- Catches the hook of a lid. The robot is carried by that lid, so this part passes the lifting force down to the steel deck.
- Datum: deck surface and centre plane.
- The hook is 64 mm wide and centred. It comes in from the rear and, when latched, fills the height from 199 to just under 209 mm. It pulls up with 300 N.
- A plastic air duct stands on the deck right under the hook. It is 281 mm wide at its foot and 141 mm high, and must stay free. Two screw ears on its foot reach 308 mm across; they end 8 mm in front of this part.
- At 231 to 234 mm a plastic flange crosses above, with a slot 90.6 mm wide and 3.6 mm fore and aft that can steady the part fore and aft.
- Dry, indoors.
- Quantity: 4,000 a year.

The duct leaves no room for a post under the hook, so the strike is a portal: two legs beside the duct and a bridge over it. It is cut flat from 3 mm DC01 sheet. The pull lies in the plane of the sheet, where it is stiff, and no bend can open.

The legs are 10 mm wide and 282 mm apart, which clears the duct's foot. The hook enters a 68 x 11 mm window. Above it the bridge is 25 mm deep. With 300 N spread over the hook and legs 292 mm apart between centres, the bending moment is 19.5 N m. On 3 x 25² / 6 = 312 mm³ that is 62 MPa, even without the strip below the window.

The bridge becomes shallower toward the legs, as the moment does. A tongue 90 mm wide reaches up into the flange's slot, so a knock from the hook can't rock the thin sheet. The legs are welded to the deck and coated with it.

CAD program (CadQuery, mm):

```python
"""Lid strike. It bridges the air duct and leads the pull of the lid's catch down to the deck.

It is drawn where it stands in the robot: z = 0 is the floor, 274 below the deck's surface."""

import cadquery as cq

WALL = 3  # moulded shells
WAIST_Z = 277
DECK_Z = WAIST_Z - WALL  # top of the steel deck
SHOULDER_Z = 505  # underside of the plastic flange
FLANGE_Z = SHOULDER_Z + WALL  # top of the plastic flange
CATCH_W = 64
STRIKE_Y, STRIKE_T, STRIKE_X, STRIKE_TONGUE, STRIKE_WINDOW = -159, 3, (141, 151), 45, (472, 483)  # a steel portal on the deck

(inner, outer), (sill, lintel), top = STRIKE_X, STRIKE_WINDOW, SHOULDER_Z - WALL
# right half of the outline: x, z, corner radius
half = [
    (STRIKE_TONGUE, sill - 8, 20),
    (inner, lintel, 8),
    (inner, DECK_Z, 0),
    (outer, DECK_Z, 0),
    (outer, top, 8),
    (STRIKE_TONGUE, top, 1),
    (STRIKE_TONGUE, FLANGE_Z, 2),
]
outline = [(x, z) for x, z, r in half] + [(-x, z) for x, z, r in reversed(half)]

plane = cq.Plane(origin=(0, STRIKE_Y + STRIKE_T, 0), xDir=(1, 0, 0), normal=(0, -1, 0))
strike = cq.Workplane(plane).polyline(outline).close().extrude(STRIKE_T)
for x, z, r in half:
    if r:
        strike = (
            strike.edges("|Y")
            .filter(lambda e: abs(abs(e.Center().x) - x) < 0.01 and abs(e.Center().z - z) < 0.01)
            .fillet(r)
        )

window = (
    cq.Workplane(plane)
    .center(0, (sill + lintel) / 2)
    .rect(CATCH_W + 4, lintel - sill)
    .extrude(STRIKE_T)
    .edges("|Y")
    .fillet(1)
)

result = strike.cut(window)
```
